Table top of a free-standing door lifter; a 16 N car starts on it. One a year. Datum: the arm's root axis, seen from above, x inward, y along the axis, in mm.

- Legs, each with two M3 screws 11 apart in x, centred at (4, −95), (4, 13.2), (4, 106), (238, −94), (238, 106).
- Spring bracket: M5 at (91, 34), (137, −15); M3 at (43, 41), (120, 12), (103, 3).
- Latch bracket: M3 at (11, −33), (23, −36), (49, −77). Socket: M3 at (184, −27). Stay: M3 at (33, 68).
- The raised arm's crank, y −16 to −8, stops against the edge at x = −7. The link beside it, 16 wide about y = 0, reaches x = −6.6 and must pass freely.
- The car's tyres are 12 wide, their inner faces 194 apart.
- The platform below spans x −60 to 275, y −153 to 150.

Everything is screwed to this piece, so it is a flat plate with accurate holes: 6061, 2.5 mm thick, laser-cut in one pass and tumbled.

It measures 256 by 212 mm, from x = −7 to 249 and y = −100 to 112, and covers all five legs. The tyres need at least 194 mm, and 212 gives each of them 9 mm to stand on.

If the whole car stood at mid-span between the legs, 234 mm apart, the plate would bend at 16 × 234 / 4 / 221 = 4 N/mm² and sag about 0.2 mm. No ribs or folded edges are needed.

The edge at x = −7 is left plain where the crank lands. Beside it a round-ended notch, 19 mm wide and 36 mm deep, gives the link 1.5 mm on each side. Eighteen holes are 3.4 mm and two are 5.5 mm.

The part in FreeCAD (millimetres):

```python
"""Deck."""

import FreeCAD as App
import Part
from FreeCAD import Vector

SIDES = (1, -1)  # along x, the two screws to either side of each leg's middle
M3_HOLE = 3.4
M5_HOLE = 5.5
DECK_T = 2.5
DECK_X = (-7, 249)
DECK_Y = (-100, 112)
DECK_NOTCH = (36, 19)
LEG_SCREWS = 11
BEARING_LEGS, PLAIN_LEGS = [(4, -95), (4, 13.2), (4, 106)], [(238, -94), (238, 106)]  # the shaft runs in the first two, and passes clear through the third
BIG_STUDS, SPRING_STUDS, SPRING_SCREW = [(91, 34), (137, -15)], [(43, 41), (120, 12)], (103, 3)
LATCH_SCREWS, SOCKET_STUD = [(11, -33), (23, -36), (49, -77)], (184, -27)
LUG_SCREW = (33, 68)
LEG_HOLES = [(x + side * LEG_SCREWS / 2, y) for x, y in BEARING_LEGS + PLAIN_LEGS for side in SIDES]

deck = Part.makeBox(DECK_X[1] - DECK_X[0], DECK_Y[1] - DECK_Y[0], DECK_T, Vector(DECK_X[0], DECK_Y[0], 0))
deck = deck.makeFillet(1.5, [e for e in deck.Edges if e.BoundBox.ZLength > DECK_T / 2])

# the lower link swings up into this notch
r = DECK_NOTCH[1] / 2
x_out = DECK_X[0] - DECK_NOTCH[0]
x_tip = DECK_X[0] + DECK_NOTCH[0]
a, b = Vector(x_out, -r, 0), Vector(x_tip - r, -r, 0)
c, d = Vector(x_tip - r, r, 0), Vector(x_out, r, 0)
notch = Part.Wire([
    Part.LineSegment(a, b).toShape(),
    Part.Arc(b, Vector(x_tip, 0, 0), c).toShape(),
    Part.LineSegment(c, d).toShape(),
    Part.LineSegment(d, a).toShape(),
])
deck = deck.cut(Part.Face(notch).extrude(Vector(0, 0, DECK_T)))

holes = [
    Part.makeCylinder(M3_HOLE / 2, DECK_T, Vector(x, y, 0))
    for x, y in [*LEG_HOLES, *SPRING_STUDS, SPRING_SCREW, *LATCH_SCREWS, SOCKET_STUD, LUG_SCREW]
]
holes += [Part.makeCylinder(M5_HOLE / 2, DECK_T, Vector(x, y, 0)) for x, y in BIG_STUDS]
deck = deck.cut(holes)

result = deck
Part.show(result)
```
